In a camera gimbal, this arm carries the pitch motor and is itself turned by the roll motor.

Datum: the centre of the camera ball, 66 mm across.
- Roll motor: its turning face is 45 mm behind, with three M2 threads on a 17 mm circle, one on the side away from the pitch motor.
- Pitch motor: 25 mm across and 13 mm long. It seats 47 mm to the right, facing the ball, with the same threads, one forward. Screws come from outside.
- Its 9 mm magnet stands 1.5 mm out of the seat. A 3 mm sensor chip lies beside it, 6.5 mm rearward, on a 24 mm board.
- A 32 mm cap closes the outside, 57.5 mm out.
- Roll ends at 48 degrees each way, in a 120 degree notch on the right of the fixed cup's rim, 14 to 16 mm from the roll axis and 46 to 48.5 mm behind.
- Pitch ends at 33 degrees up and 93 down, against a 24 degree lug on the ball. With the camera level, the lug lies forward, 13 to 16 mm from the pitch axis, and reaches 37 mm out.
- Three 1.2 mm leads run inside. They come through the roll motor's 7 mm hollow shaft.
- Ball: 0.2 kg, 3 g. 200 a year.

A hollow elbow with a motor cup at one end would need a complex mould. At 200 a year it is sintered in PA12 in one piece, and the powder leaves through the cup's open side.

The rear hub is 10 mm deep, which leaves 2 mm to the ball. Its screw holes are sunk so that 5 mm of plastic is clamped. From there a bar 19 mm high and 9.4 mm thick goes round the ball. A 6 × 5 mm channel inside carries the leads. The load is only 6 N, so the bar's depth serves stiffness more than strength.

The pitch cup is 32 mm across with 2 mm walls, and shields the motor. Its floor has a 10 mm bore for the magnet and a notch for the chip. The cup's rim is cut away over 150 degrees: 126 for the motion and 24 for the ball's lug. A 24 degree lug beside the hub does the same for roll, in the fixed cup's notch.

The model, in build123d:

```python
"""Roll arm."""

import math
from build123d import *

M2_CLEAR = 2.3
GM_D = 25
GM_H = 13
GM_BOLTS = 8.5
GM_BORE = 7
GM_ANGLES = (-90, 30, 150)
ENCODER_CHIP_R = 6.5
ENCODER_BORE = 10
ENCODER_NOTCH = 6
CUP_D = 32
CUP_WALL = 2
CUP_LIP = 12
CUP_FLOOR = 2
CUP_BACK = 10.5
ROLL_BACK, PITCH_SIDE = 58, 47  # the motors' seats, from the centre of the ball
ARM_LEVEL = 5.3
ARM_THICK = 9.4
ROLL_ARM_W = 19
ROLL_BEND = 28
ROLL_HUB, CHANNEL = 10, (6, 5)
PITCH_RANGE = (-33, 93)
STOP_LUG, STOP_NOTCH = 24, 2.5  # a lug of so many degrees runs in a notch of the cup's lip
PHASE_HOLE_R, PHASE_HOLE_D = 13.2, 2.2
GM_GRIP = 5
UP = (Align.CENTER, Align.CENTER, Align.MIN)
DOWN = (Align.CENTER, Align.CENTER, Align.MAX)


def polar(radius, angle):
    return radius * math.cos(math.radians(angle)), radius * math.sin(math.radians(angle))


def half_section(points, plane=Plane.XY):
    with BuildSketch(plane) as section:
        Polygon(*points, align=None)
    return section.sketch


def sector(inner, outer, start, end, low, high):
    with BuildPart() as piece:
        revolve(half_section([(inner, low), (outer, low), (outer, high), (inner, high)], Plane.XZ.rotated((0, 0, start))), Axis.Z, end - start)
    return piece.part


GM_HOLES = [polar(GM_BOLTS, a) for a in GM_ANGLES]


def encoder_window():
    """The opening in a stator's seat: a bore for the shaft's magnet, and a notch for the encoder's chip."""
    with BuildSketch() as window:
        Circle(ENCODER_BORE / 2)
        with Locations((0, ENCODER_CHIP_R / 2)):
            SlotCenterToCenter(ENCODER_CHIP_R, ENCODER_NOTCH, rotation=90)
    return window.sketch


def cup_skin(diameter):
    with BuildPart() as cup:
        with Locations((0, 0, -CUP_BACK)):
            Cylinder(diameter / 2, CUP_BACK + CUP_LIP, align=UP)
        chamfer(cup.edges().sort_by(Axis.Z)[-1], 0.8)
    return cup.part


def cup_rooms(diameter):
    with BuildPart() as rooms:
        Cylinder(diameter / 2 - CUP_WALL, CUP_LIP, align=UP)
        with Locations((0, 0, -CUP_FLOOR)):
            Cylinder(diameter / 2 - CUP_WALL, CUP_BACK - CUP_FLOOR, align=DOWN)
        Cylinder(GM_BORE / 2, 2 * CUP_FLOOR)
        with Locations(*GM_HOLES):
            Cylinder(M2_CLEAR / 2, 2 * CUP_FLOOR)
        with Locations((0, PHASE_HOLE_R)):
            Cylinder(PHASE_HOLE_D / 2, 3 * CUP_FLOOR)
    return rooms.part


def stop_lug(toward, high):
    """In a cup's frame: the lug of the link that its motor turns."""
    return sector(GM_D / 2 + 0.5, CUP_D / 2, toward - STOP_LUG / 2, toward + STOP_LUG / 2, CUP_LIP - STOP_NOTCH + 0.5, high)


def stop_notch(toward, start, end):
    return sector(GM_D / 2, CUP_D, toward + start - STOP_LUG / 2, toward + end + STOP_LUG / 2, CUP_LIP - STOP_NOTCH, CUP_LIP + 1)


def elbow(corners, bend, section):
    """A bar of the given section along two straights and a bend; the section's x lies square to the bend's plane."""
    a, b, c = map(Vector, corners)
    with BuildPart() as bar:
        with BuildLine():
            FilletPolyline(a, b, c, radius=bend)
        with BuildSketch(Plane(a, x_dir=(b - a).cross(c - b).normalized(), z_dir=b - a)):
            RectangleRounded(*section)
        sweep()
    return bar.part


PITCH_SEAT = Pos(-PITCH_SIDE, 0, 0) * Rot(0, 90, 0)  # in the roll arm
ROLL_FLANGE = Pos(0, ROLL_BACK - GM_H, 0) * Rot(90, 0, 0) * Rot(0, 0, 90)  # in the roll arm
ROLL_PATH = [(0, ROLL_BACK - GM_H - ROLL_HUB / 2, 0), (-PITCH_SIDE - ARM_LEVEL, ROLL_BACK - GM_H - ROLL_HUB / 2, 0), (-PITCH_SIDE - ARM_LEVEL, 6, 0)]

with BuildPart() as arm:
    with Locations(ROLL_FLANGE):
        Cylinder(GM_D / 2 + 1, ROLL_HUB, align=UP)
    add(PITCH_SEAT * cup_skin(CUP_D))
    add(elbow(ROLL_PATH, ROLL_BEND, (ROLL_ARM_W, ARM_THICK, 3)))
    add(Pos(0, ROLL_BACK, 0) * Rot(90, 0, 0) * stop_lug(180, GM_H + ROLL_HUB / 2))
    add(PITCH_SEAT * cup_rooms(CUP_D), mode=Mode.SUBTRACT)
    extrude(PITCH_SEAT * encoder_window(), -CUP_FLOOR, mode=Mode.SUBTRACT)
    add(PITCH_SEAT * stop_notch(-90, *PITCH_RANGE), mode=Mode.SUBTRACT)
    add(elbow(ROLL_PATH, ROLL_BEND, (*CHANNEL, 1.5)), mode=Mode.SUBTRACT)
    with Locations(ROLL_FLANGE):
        Cylinder(GM_BORE / 2, ROLL_HUB - 2, align=UP, mode=Mode.SUBTRACT)
        with Locations(*[(x, y, ROLL_HUB) for x, y in GM_HOLES]):
            CounterBoreHole(M2_CLEAR / 2, 2.1, ROLL_HUB - GM_GRIP, ROLL_HUB)

result = arm.part
```
